This is the lower of two hub plates, 43 mm apart, in a folding six-arm drone. Datum: hub centre, y to the rear; arm lines every 60° from x.

- Arm brackets: M3 screws at radii 130 and 160, 13 either side of each line. Each bracket pulls outward with 290 N.
- A 6 mm thick finger lever passes through on each line, between radii 144 and 161.
- At the plate's level, folded arms hang from radius 166 outward.
- Side walls: tabs 8 x 1 at radius 137.5, 37 either side of the lines midway between arms.
- Leg screws, M3, up into posts between the two plates: (±112, ±40) and (±112, ±70); 66 N up per leg, acting 123 mm outboard of the screws. The battery shelf clamps all four legs 113 mm below the plate.
- Battery hangers, M2.5: (±78, ±47), (±78, ±55), (±26, 106.5), (±34, 106.5); 90 N down in all.
- Flight controller and power board: M3 on 30.5 and 45 squares, central.
- Battery leads must pass through.
- Outdoors; low mass; 300 a year.

Everything here is a flat pattern of holes, so I rout it from 2 mm phenolic laminate, with no tooling beyond a program.

The outline is a hexagon 282 mm across its flats. Ears 33 mm wide carry the brackets out to radius 164, 2 mm short of the hanging arms. Their roots are rounded at 10 mm. At the outer screws, two holes and the 7 mm lever slot leave 19.6 x 2 = 39 mm², so 290 N gives about 7 MPa.

A leg's 66 N at 123 mm makes 8.1 Nm, too much for 2 mm laminate in bending. The shelf takes it as a tie between the legs, with 66 x 123 / 113 = 72 N, and each leg pushes the plate inward, edgewise, with as much. On two M3 screws that is 72 / (2 x 3 x 2) = 6 MPa in bearing.

Six windows between radii 37 and 89 save mass and pass the battery leads. The disc left inside them holds both board patterns. The 10 mm spokes between windows lie midway between the arm lines, where four of them run out to the side hangers' screws.

The wall slots are 12 x 1.2, which gives the tabs room lengthwise and locates them across. M3 holes are 3.2 and M2.5 holes 2.7.

The part in build123d (millimetres):

```python
"""Lower plate."""

from math import hypot
from build123d import *

M3, M25 = 3, 2.5
CLEAR = {M3: 3.2, M25: 2.7}
ARMS = 6
LOWER_T = 2
APOTHEM, EAR_W, EAR_BLEND = 141, 33, 10
LOWER_EAR_R = 164
WALL_R = 137.5
TAB_X = 37
TAB_SLOT = (12, 1.2)
LOWER_SLOT = (143.5, 161.5)
LEVER_SLOT_W = 7
BOARD_PITCHES = (30.5, 45)  # flight controller and power board
BELLY_WINDOW, SPOKE_W, BELLY_ROUND = (37, 89), 10, 6  # radii of the windows that pass the battery leads
PIVOT_R = 176.5
SCREW_Y = 13
FOOT_SCREWS = (-16.5, -46.5)
STRUT_X = 112
STRUT_Y = 55
FLANGE_Y = 15
TRAY_Y = (-111, 104)
UPRIGHT_T = 5
UPRIGHT_PITCH = 8
SIDE_UPRIGHT, REAR_UPRIGHT = (78, 51), (30, TRAY_Y[1] + UPRIGHT_T / 2)


def both(x, y):
    return [(x, y), (-x, y)]


def four(x, y):
    return sorted({(x, y), (-x, y), (x, -y), (-x, -y)})


STRUTS = [(1, 1), (1, -1), (-1, 1), (-1, -1)]  # side, then fore or aft
POSTS = [(side * STRUT_X, end * STRUT_Y + off) for side, end in STRUTS for off in (-FLANGE_Y, FLANGE_Y)]
UPRIGHTS = [Pos(p) * Rot(0, 0, 90) for p in four(*SIDE_UPRIGHT)] + [Pos(p) for p in both(*REAR_UPRIGHT)]
UPRIGHT_HOLES = [tuple((u * Pos(s * UPRIGHT_PITCH / 2, 0)).position)[:2] for u in UPRIGHTS for s in (-1, 1)]


def hub_outline(ear_r, screws, slot):
    """A hub plate's hexagon with its ears, hinge screws, lever slots, wall slots and post holes."""
    with BuildSketch(mode=Mode.PRIVATE) as plan:
        RegularPolygon(APOTHEM, ARMS, major_radius=False)
        with PolarLocations(ear_r / 2, ARMS):
            Rectangle(ear_r, EAR_W)
        roots, tips = plan.vertices().group_by(SortBy.DISTANCE, tol_digits=2)
        fillet(roots, EAR_BLEND)
        fillet([v for v in plan.vertices() if hypot(v.X, v.Y) > ear_r], 1.5)
        with PolarLocations(PIVOT_R, ARMS):
            with Locations([(x, y) for x in screws for y in (-SCREW_Y, SCREW_Y)]):
                Circle(CLEAR[M3] / 2, mode=Mode.SUBTRACT)
        with PolarLocations(sum(slot) / 2, ARMS):
            RectangleRounded(slot[1] - slot[0], LEVER_SLOT_W, 1.3, mode=Mode.SUBTRACT)
        with PolarLocations(WALL_R, ARMS, start_angle=180 / ARMS):
            with Locations((0, -TAB_X), (0, TAB_X)):
                SlotOverall(*TAB_SLOT, rotation=90, mode=Mode.SUBTRACT)
        with Locations(POSTS):
            Circle(CLEAR[M3] / 2, mode=Mode.SUBTRACT)
    return plan.sketch


with BuildPart() as plate:
    with BuildSketch(mode=Mode.PRIVATE) as windows:
        Circle(BELLY_WINDOW[1])
        Circle(BELLY_WINDOW[0], mode=Mode.SUBTRACT)
        with PolarLocations(0, ARMS, start_angle=180 / ARMS):
            Rectangle(APOTHEM, SPOKE_W, align=(Align.MIN, Align.CENTER), mode=Mode.SUBTRACT)
        fillet([v for v in windows.vertices() if abs(v.Y) > 1], BELLY_ROUND)
    with BuildSketch():
        add(hub_outline(LOWER_EAR_R, FOOT_SCREWS, LOWER_SLOT))
        add(windows.sketch, mode=Mode.SUBTRACT)
    extrude(amount=LOWER_T)
    with Locations(UPRIGHT_HOLES):
        Hole(CLEAR[M25] / 2)
    for pitch in BOARD_PITCHES:
        with GridLocations(pitch, pitch, 2, 2):
            Hole(CLEAR[M3] / 2)

result = plate.part
```
